Springs pull pairs of robot rods together through small yokes. Each yoke has two cross pins between two flat links: one pivots in the rod, the other holds the springs. One pin design should serve both places, 7200 a year in all.

- Links: one at each end of the pin, each held by an M3 x 8 screw through its 2 mm thickness.
- As a pivot: it turns in an acetal bush of 6 mm bore, 30 mm long, through 45 degrees to each side, and the links must not pinch the bush.
- As a spring anchor: two tension springs, their hooks of 2 mm wire 7.4 mm to each side of the pin's middle. Each pulls 75 N, and 170 N in a crash. The hooks must not wander.
- Dry hall, no greasing rounds.

With 24 in every robot, this should be a bar job. 303 stainless cuts freely and does not rust. The pin is turned, grooved and tapped from the bar, and only its second end needs another chucking.

It is 5.92 mm in diameter, for 0.08 mm of play in the bush, and 30.4 mm long, so the links clear the 30 mm bush by 0.4 mm.

Two grooves, 2.5 mm wide and 5 mm across at the bottom, sit 7.4 mm from the middle and keep the 2 mm hooks in place. In a pivot the same grooves hold grease put in at assembly, so one pin does both jobs.

The M3 threads, 7.5 mm deep, reach under the grooves. That section is the weakest: 75 x 7.8/10.7 = 55 MPa, and 124 MPa in a crash.

The model, in build123d:

```python
"""Yoke pin. Its two grooves take the springs' hooks, or grease where it serves as the pivot."""

import math
from build123d import *

PIN_D, PIN_PLAY, PIN_L, PIN_GROOVE, PIN_GROOVE_W, PIN_THREAD_L = 6, 0.08, 30.4, 5, 2.5, 7.5
SPRING_OFFSET = 7.4
PITCH = {3: 0.5, 4: 0.7, 5: 0.8, 6: 1, 10: 1.5, 14: 2}


def turned(*points):
    """A solid of revolution about z from (radius, z) corners; a third number rounds that corner."""
    with BuildPart() as part:
        with BuildSketch(Plane.XZ) as half:
            with BuildLine():
                Polyline(*[p[:2] for p in points], close=True)
            make_face()
            for r, z, radius in (p for p in points if len(p) > 2):
                fillet(half.vertices().sort_by_distance((r, z, 0))[0], radius)
        revolve(axis=Axis.Z)
    return part.part


def tapped(d, depth, drill_depth=None):
    """The room of a tapped hole: the thread, and the core hole beyond it."""
    core, end = (d - PITCH[d]) / 2, drill_depth or depth + 3 * PITCH[d]
    return turned((0, 0), (d / 2, 0), (d / 2, -depth), (core, -depth), (core, -end), (0, -end - core * math.tan(math.radians(20))))


with BuildPart() as pin:
    Cylinder((PIN_D - PIN_PLAY) / 2, PIN_L)
    chamfer(pin.edges().filter_by(GeomType.CIRCLE), 0.3)
    with Locations((0, 0, SPRING_OFFSET), (0, 0, -SPRING_OFFSET)):
        add(turned((PIN_GROOVE / 2, -PIN_GROOVE_W / 2), (PIN_D, -PIN_GROOVE_W / 2), (PIN_D, PIN_GROOVE_W / 2), (PIN_GROOVE / 2, PIN_GROOVE_W / 2)), mode=Mode.SUBTRACT)
    with Locations(Pos(0, 0, PIN_L / 2), Pos(0, 0, -PIN_L / 2) * Rot(180, 0, 0)):
        add(tapped(3, PIN_THREAD_L), mode=Mode.SUBTRACT)

result = pin.part
```
